One piece is to guard a 60 mm server fan's inlet, key and latch the fan in its bay and hold its plug; 200,000 a year, V-0. Datum: fan axis and inlet face, z towards the outlet. The frame's 4 mm inlet flange has 4.3 mm holes at (25, 25), (25, -25), (-25, -25) and a 2.6 mm notch at x = 20, +Y edge; the frame's +Y side has a window at x = 15.3 to 22, z = 29.5 to 36.2. The outlet flange starts at z = 34 and stands up to y = 31.8; its inner face has a mortise 2.3 mm deep for the plug's holder, from x = 28 outward at y = 28.7 to 30.1, and a pad at x = 30.5 backs the holder. A ledge on the frame at y = 19.5 keeps the plug from dropping out. An end cap's 1.6 mm ears lie on the inlet face beyond x = -20.5, and the hook at (-25, -25) passes through one of them. The rotor starts at z = 2. The plug, 7 mm square with 12.6 mm flanges, points along +X at y = 24, z = 21, floats 1 mm and pushes back with 32 N. Bay walls lie at y = 32.25 and z = -4.75, with a groove at y = 30.2 and a catch edge at x = -18.7. A thumb releases the latch from the -X end, where 9° of swing is free. Pulls, and a thumb on the guard, reach 50 N.

A latch that bends at every swap needs a tough plastic, so the whole piece is moulded in PC-ABS V0, with one slide for the plug's holder.

The latch is the free end of the top wall. Its neck is about 1.5 mm thick and 15.6 mm wide at its narrowest, and beyond it the section thickens, so that it bends near the root. In 9° the barb drops about 1.6 mm, just more than the 1.5 mm it stands up. Its leg then dips to a lipped thumb tab.

The guard is 2.8 mm thick and stands 1.7 mm off the inlet, 3.7 mm from the rotor. Six curved spokes 2.4 mm wide leave the air its way; they hold off a flat hand and cables that lie across them, but not a fingertip.

Three hooks snap through the flange with 0.15 mm of play. They are rooted in wells, which makes them longer and softer. A 2.4 mm lug in the notch and a tongue in the window take the pulls instead. A 1.5 mm rail fits the groove, and the plug slides into an open slot from below.

The model, in CadQuery:

```python
"""Carrier."""

import cadquery as cq
from math import cos, radians, sin, tan

SIDE, DEPTH, CORNER_R = 60, 38, 4
HALF = SIDE / 2
TOP = 31.8  # the outlet flange stands higher and screens the latch
FLANGE, WALL = 4, 1.8
FLAT = 28.7
EAR, EAR_X = 1.6, -20.5
PAD_H = 0.5
WINDOW_X = (15.3, 22)
HOLE_PITCH, HOLE_D = 50, 4.3  # for the carrier's hooks, in the inlet flange
GUARD_T, STAND_OFF, GUARD_HUB_R, GUARD_R = 2.8, 1.7, 18.5, 30.3  # it keeps cables and the flat of a hand off the blades, not a fingertip
SPOKES, SPOKE_W, VENT_R, VENT_W, VENT_SPAN = 6, 2.4, 14, 4, 28
GUARD_Z = -STAND_OFF - GUARD_T
SPOKE_ARC = ((14.5, -1.5), (21.9, 13), (20.5, 25))
HOOK_AT, HOOK_W, HOOK_ROOT, HOOK_END, HOOK_PLAY = (0, 180, 270), 2.8, -3, 6.2, 0.15
LATCH_ROOT = -4
LATCH_NECK = -11.5
LATCH_Z = (12.4, 28)
WALL_Y, WALL_DRAFT = HALF + 0.05, 0.5  # underside of the top wall
TAB_Y, TAB_T, TAB_SLANT, LIP_H, LIP_W, CHEEK_T = 19.6, 1.9, 48, 0.6, 1.2, 1.2
BARB_X, BARB_L, BARB_H = -18.3, 6, 1.5
HOLDER_BACK = HALF + PAD_H - (DEPTH - FLANGE - GUARD_Z) * tan(radians(WALL_DRAFT))  # its drafted back comes to lie on the frame's pad
HOLDER_X, HOLDER_Y, HOLDER_Z, HOLDER_FLOOR = (HOLDER_BACK, 34.3), (17.9, 32), 36, 32.1
TENON_X, TENON_Y = 28, 28.4
LUG_X = 20
LUG_W = 2.4
RAIL_X, RAIL_Y, RAIL_H, LEAD_IN = (0, 27), (29.4, 31), 1.5, (2, 1.2)
CAP_X = -32.2
PLAY = 0.2
PLUG_Y = 24
PLUG_Z = 21
PLUG_W = 7
FLOAT = 1
PLUG_FLANGE_W = 12.6


def level(z):
    return cq.Workplane("XY", origin=(0, 0, z))


def block(x, y, z):
    return cq.Workplane("XY").box(x[1] - x[0], y[1] - y[0], z[1] - z[0], centered=False).translate((x[0], y[0], z[0]))


def rounded(points, radius, *corners):
    """A polygon, rounded at its corners nearest to the given points."""
    face = cq.Sketch().polygon([*points, points[0]])
    for corner in corners:
        face = face.reset().vertices(cq.selectors.NearestToPointSelector((*corner, 0))).fillet(radius)
    return face.reset()


def pattern(shape, angles):
    """Copies of a shape, turned about Z."""
    first, *others = [shape.rotate((0, 0, 0), (0, 0, 1), a) for a in angles]
    for other in others:
        first = first.union(other)
    return first


def at_hooks(shape):
    return pattern(shape.rotate((0, 0, 0), (0, 0, 1), 45).translate((HOLE_PITCH / 2, HOLE_PITCH / 2, 0)), HOOK_AT)


def hook_room():
    return level(GUARD_Z).center(2, 0).rect(2.4, HOOK_W).extrude(HOOK_END - GUARD_Z, taper=0.8)


def hook_window():
    r = HOLE_D / 2
    ring = (
        cq.Workplane("XZ")
        .polyline([(r - 0.17, GUARD_Z), (2 * r, GUARD_Z), (2 * r, FLANGE + HOOK_PLAY), (r - 0.05, FLANGE + HOOK_PLAY)])
        .close()
        .revolve(360, (0, 0, 0), (0, 1, 0))
    )
    return hook_room().intersect(ring)


def slant(y, under=0):
    """The point at height y on the latch's slanted leg, or so far under its outer face."""
    a = radians(TAB_SLANT)
    return BARB_X + (y - HOLDER_Y[1]) / tan(a) + under / sin(a), y


def latch_underside():
    """From the spring to the tab's tip; it thickens toward the barb, so that the latch bends at its root."""
    return [(LATCH_NECK, WALL_Y), slant(HALF - 1.6, TAB_T), slant(TAB_Y - TAB_T, TAB_T), (CAP_X, TAB_Y - TAB_T)]


def latch_relief():
    """What is cut from the top wall and the guard's corner to free the latch."""
    bends = [(LATCH_ROOT, FLANGE + 1), (LATCH_NECK + 3, FLANGE + 1), (LATCH_NECK + 2, LATCH_Z[0])]
    plan = rounded([(CAP_X - 1, GUARD_Z), (LATCH_ROOT + 1, GUARD_Z), *bends, (CAP_X - 1, LATCH_Z[0])], 2, *bends)
    below = (
        level(GUARD_Z)
        .polyline([*latch_underside(), (CAP_X - 1, TAB_Y - TAB_T), (CAP_X - 1, HALF + 1), (LATCH_NECK, HALF + 1)])
        .close()
        .extrude(LATCH_Z[0] - GUARD_Z)
    )
    return cq.Workplane("XZ", origin=(0, HALF, 0)).placeSketch(plan).extrude(-5).union(below)


def holder_recess():
    """The plug holder's channel, the notch in its end, and the slot that the plug slides into from below and floats in."""
    slot, flanges, top = PLUG_W / 2 + FLOAT, PLUG_FLANGE_W / 2 + FLOAT, HOLDER_Y[1] - WALL
    return (
        block((HOLDER_FLOOR, SIDE), (HOLDER_Y[0] + WALL, top), (-EAR, HOLDER_Z - 1.5))
        .union(block((HOLDER_FLOOR + 1.2, SIDE), (22.8, top), (PLUG_Z, HOLDER_Z)))
        .union(block((HOLDER_FLOOR, SIDE), (HOLDER_Y[0], PLUG_Y), (PLUG_Z - flanges, PLUG_Z + flanges)))
        .union(block((HALF, SIDE), (HOLDER_Y[0], PLUG_Y + slot), (PLUG_Z - slot, PLUG_Z + slot)))
    )


def lead_in():
    """The chamfer on the holder's leading edge, for the bay's mouth."""
    x, (long, high) = HOLDER_X[1], LEAD_IN
    return (
        cq.Workplane("XZ")
        .polyline([(x - long, GUARD_Z), (SIDE, GUARD_Z), (SIDE, GUARD_Z + high), (x, GUARD_Z + high)])
        .close()
        .extrude(-SIDE)
    )


def lug():
    """Under the top wall: it passes the pull of latch and plug to the inlet flange, so that the hooks only hold the carrier on."""
    return (
        level(-STAND_OFF)
        .center(LUG_X, (TENON_Y + HALF + 1) / 2)
        .rect(LUG_W, HALF + 1 - TENON_Y)
        .extrude(STAND_OFF + FLANGE, taper=WALL_DRAFT)
        .faces(">Z")
        .edges("|Y")
        .chamfer(0.5)
    )


def arc_slot(points, width):
    """A slot through the guard with round ends, along the arc through three points."""
    start, middle, end = [cq.Vector(*p) for p in points]
    arc = cq.Edge.makeThreePointArc(start, middle, end)
    centre = arc.arcCenter()

    def beside(point, distance):
        return point + (point - centre).normalized() * distance

    r = width / 2
    first = beside(start, r)
    return (
        level(GUARD_Z)
        .moveTo(first.x, first.y)
        .threePointArc(beside(middle, r), beside(end, r))
        .threePointArc(end + arc.tangentAt(1) * r, beside(end, -r))
        .threePointArc(beside(middle, -r), beside(start, -r))
        .threePointArc(start - arc.tangentAt(0) * r, first)
        .close()
        .extrude(GUARD_T)
    )


def guard_openings():
    turns = [360 * k / SPOKES for k in range(SPOKES)]
    vent_arc = [(VENT_R * cos(radians(a)), VENT_R * sin(radians(a))) for a in (0, VENT_SPAN / 2, VENT_SPAN)]
    return (
        level(GUARD_Z)
        .circle(GUARD_R)
        .extrude(GUARD_T)
        .intersect(level(GUARD_Z).rect(2 * FLAT, 2 * FLAT).extrude(GUARD_T))
        .cut(level(GUARD_Z).circle(GUARD_HUB_R).extrude(GUARD_T))
        .cut(pattern(arc_slot(SPOKE_ARC, SPOKE_W), turns))
        .union(pattern(arc_slot(vent_arc, VENT_W), turns))  # vents that feed the blades' roots
    )


top, (left, right), shoulder = HOLDER_Y[1], WINDOW_X, DEPTH - FLANGE - 0.5

# Top wall, whose free end is the latch, with a ramped barb; beyond it the latch dips between the flanges to a lipped thumb tab
carrier = (
    level(GUARD_Z)
    .polyline([
        *latch_underside()[::-1], (TENON_X, WALL_Y), (TENON_X, TENON_Y), (HOLDER_X[0] + 1, TENON_Y), (HOLDER_X[0] + 1, top),
        (BARB_X + BARB_L, top), (BARB_X + 0.8, top + BARB_H), (BARB_X, top + BARB_H), slant(top), slant(TAB_Y),
        (CAP_X + LIP_W + LIP_H, TAB_Y), (CAP_X + LIP_W, TAB_Y + LIP_H), (CAP_X, TAB_Y + LIP_H),
    ])
    .close()
    .extrude(HOLDER_Z - GUARD_Z, taper=WALL_DRAFT)
)

# A cheek stiffens the tab
cheek = rounded(
    [(CAP_X + 0.4, TAB_Y - 0.9), slant(TAB_Y - 0.9, 0.9), slant(TOP, 0.9), (CAP_X + 0.4, TOP)],
    1,
    (CAP_X, TOP),
)
carrier = carrier.union(level(LATCH_Z[0]).placeSketch(cheek).extrude(CHEEK_T))

# The wall's tongue closes the leads' window and passes the plug's pull to the frame; its tenon ties the holder to the outlet flange
carrier = carrier.cut(
    cq.Workplane("XZ")
    .polyline([
        (CAP_X - 1, LATCH_Z[1]), (LATCH_ROOT, LATCH_Z[1]), (2, shoulder),
        (left, shoulder), (left + 0.5, HOLDER_Z), (CAP_X - 1, HOLDER_Z),
    ])
    .close()
    .extrude(-SIDE)
)
notch = rounded(
    [(right - 0.4, HOLDER_Z), (right, HOLDER_Z - 0.5), (right + 0.05, shoulder - 0.5), (SIDE, shoulder), (SIDE, HOLDER_Z)],
    0.9,
    (right, shoulder),
)
carrier = carrier.cut(cq.Workplane("XZ", origin=(0, HALF, 0)).placeSketch(notch).extrude(-5))

# Plug holder: a channel with a slot
post = rounded(
    [(HOLDER_X[0], HOLDER_Y[0]), (HOLDER_X[1], HOLDER_Y[0]), (HOLDER_X[1], top), (HOLDER_X[0], top)],
    0.9,
    (HOLDER_X[1], HOLDER_Y[0]),
    (HOLDER_X[1], top),
)
carrier = (
    carrier.union(level(GUARD_Z).placeSketch(post).extrude(HOLDER_Z - GUARD_Z, taper=WALL_DRAFT))
    .cut(holder_recess())
    .cut(lead_in())
)

# Guard, and the rim that stands it off the inlet
outline = rounded([(-HALF, -HALF), (HALF, -HALF), (HALF, HALF), (-HALF, HALF)], CORNER_R, (HALF, -HALF))
inside = cq.Sketch().rect(2 * FLAT + 0.2, 2 * FLAT + 0.2).vertices().fillet(CORNER_R - 1).reset()
carrier = (
    carrier.union(level(GUARD_Z).placeSketch(outline).extrude(-GUARD_Z, taper=1))
    .union(block((HALF - 1, HALF + 1), (HOLDER_Y[0] + 0.2, HALF + 1), (GUARD_Z, -0.5)))
    .union(block((0, HALF), (HALF - 1, HALF + 1), (GUARD_Z, -0.5)))
    .cut(level(-STAND_OFF).placeSketch(inside).extrude(STAND_OFF, taper=-2))
    .cut(block((-SIDE, EAR_X + PLAY), (-SIDE, 0), (-STAND_OFF, 0)))
    .cut(block((-SIDE, LATCH_NECK), (0, SIDE), (-STAND_OFF, 0)))
    .cut(latch_relief())
    .cut(guard_openings())
    .union(lug())
)

# Rail for a groove in the bay, so that the module goes in one way round only
carrier = carrier.union(
    cq.Workplane("XZ", origin=(0, RAIL_Y[0], 0))
    .polyline([
        (RAIL_X[0], GUARD_Z), (RAIL_X[0], GUARD_Z - RAIL_H),
        (RAIL_X[1] - LEAD_IN[0], GUARD_Z - RAIL_H), (RAIL_X[1], GUARD_Z),
    ])
    .close()
    .extrude(RAIL_Y[0] - RAIL_Y[1])
)

# Three hooks, each rooted in a well to make it longer, and with a window under its barb
well = level(HOOK_ROOT).center(0.9, 0).circle(2.6).extrude(-HOOK_ROOT)
ramp = (
    cq.Workplane("XZ")
    .polyline([(0.9, HOOK_END + 1), (4.5, HOOK_END - 5), (4.5, HOOK_END + 1)])
    .close()
    .extrude(HOOK_W, both=True)
)
hook = hook_room().intersect(level(HOOK_ROOT).circle(HOLE_D / 2 + 0.45).extrude(SIDE)).cut(ramp)
carrier = carrier.cut(at_hooks(well)).union(at_hooks(hook)).cut(at_hooks(hook_window()))

result = carrier
```
